The battery of an indoor robot is changed from below. This part closes the opening in the chassis plate and brings the battery down with it.

1. Datum: the robot's axis and the chassis plate's underside; x to the side, y fore and aft, in mm.
2. The opening is an octagon. It reaches x ±85 as far as y ±74, and y ±90 as far as x ±54.
3. The chassis plate offers M4 threads at (±93, ±66) and (±45, ±100), used from below. M5 button heads, 9.5 across and 2.75 high, stand under it at (±106, ±42) and (±45, ±118).
4. The battery is 160 (x) by 140 (y) and weighs 3 kg. Its base lies level with the datum face.
5. A strap over the battery has flat feet on this part. M4 screws at (±40, ±83) hold them, driven from above.
6. Allow 100 N downward, for jolts at door strips.
7. Nothing, screw heads included, may hang more than 6 mm below the datum face.
8. Make 1,500 a year.

With only 6 mm below the chassis, a flat plate is the natural answer: 2 mm S235, laser-cut and zinc-plated, with no bends. The M4 heads add 2.2 mm, so the whole hangs 4.2 mm down.

The outline follows the opening, with 15 mm of overlap at the sides and 18 mm at front and back, 200 x 216 mm in all. Of the eight 4.5 mm screw holes, the four at the sides have 4.75 mm of metal outside them, and the four at front and back 5.75 mm.

The M5 heads at x ±106 set the width. Sides at x ±101 would pass them by only 106 - 4.75 - 101 = 0.25 mm, and the play of those screws in their 5.5 mm holes can use up all of it. So the sides lie at x ±100, which gives 1.25 mm. The play of those screws and that of the plate on its own, 0.25 mm each, still leave 0.75 mm.

The strap's screws come from above and need more thread than 2 mm sheet gives. Four 5.4 mm holes take M4 clinch nuts, pressed in from below so that the strap's feet lie on a flat face.

Strength is no issue. With 100 N spread over the 186 mm between the side screws, a strip as wide as the battery sees 2.3 N m, or about 25 MPa.

CAD program (CadQuery, mm):

```python
"""Battery hatch. The battery comes out downward on it; then fuses, plugs and boards are in reach.

z = 0 is the plate's underside; its top, z = 2, lies on the brief's datum face.
"""

import cadquery as cq

CLEAR = {2.2: 2.6, 2.9: 3.4, 3: 3.4, 3.5: 4, 4: 4.5, 5: 5.5, 6: 6.6, 8: 9}  # clearance holes by screw
CLINCH = {3: (4.2, 6.3, 1.5), 4: (5.4, 7.9, 2), 5: (6.4, 8.7, 2)}  # self-clinching nuts: hole, body, height
SIDES = (-1, 1)  # left and right, as a user who faces the robot sees them
SHEET = 2
HATCH_PLATE = [(100, 78), (62, 108)]  # its sides pass the M5 heads at x 106 by 1.25
HATCH_SCREWS = [(s * x, t * y) for s in SIDES for t in SIDES for x, y in ((93, 66), (45, 100))]
BRACKET_SCREWS = [(s * 40, t * 83) for s in SIDES for t in SIDES]


def hatch_outline(corners):
    quarter = [*corners, *[(-x, y) for x, y in reversed(corners)]]
    return [*quarter, *[(-x, -y) for x, y in quarter]]


hatch = (
    cq.Workplane("XY")
    .polyline(hatch_outline(HATCH_PLATE))
    .close()
    .extrude(SHEET)
    .edges("|Z")
    .fillet(5)
    .faces(">Z")
    .workplane(origin=(0, 0, SHEET))
    .pushPoints(HATCH_SCREWS)
    .hole(CLEAR[4])
    .pushPoints(BRACKET_SCREWS)
    .hole(CLINCH[4][0])
)

result = hatch
```
